At the head end of a patient table, two upright side beams must be tied together and their load passed to two posts; design the piece that does this, 30 a year. Heights are from the floor: the beams' inner faces stand 190 mm either side of the middle and their ends reach from 840 to about 900 mm, while the posts are 40 mm wide, centred 42 mm either side, and end at 870 mm. The piece lies against the posts' footward faces, with about 12 mm of room before a plastic cover and the table's underside at 894 mm, and a patient may put 1,325 N on one beam.

With 12 mm of room lengthwise, the piece has to be a plate on edge. I cut it by laser from 10 mm S235, which welds to posts and beams alike: 380 mm long, to fill the space between the beams, and 70 mm high.

It reaches from 820 to 890 mm. So it overlaps the posts by 50 mm and the beams' ends by 50 mm, enough for upright welds at all four places, and it stays 4 mm under the table.

From a beam to the near post's side is 190 − 62 = 128 mm. The stress there is 1,325 N × 128 mm / (10 × 70² / 6) = 21 MPa, far below the 235 MPa of S235. A plain rectangle does the job, with no holes and no folds.

The model, in CadQuery:

```python
"""Nose rib, drawn lying flat: x runs across the table from its middle, y is the height from the floor, z the thickness."""

import cadquery as cq

BAR = 40
FRAME_Y = 180
WEB_T = 10  # side beams and ribs
WEB_Y = FRAME_Y + BAR / 2 - WEB_T
NOSE_RIB_Z = (820, 890)

result = (
    cq.Workplane("XY")
    .center(0, sum(NOSE_RIB_Z) / 2)
    .rect(2 * WEB_Y, NOSE_RIB_Z[1] - NOSE_RIB_Z[0])
    .extrude(WEB_T)
)
```
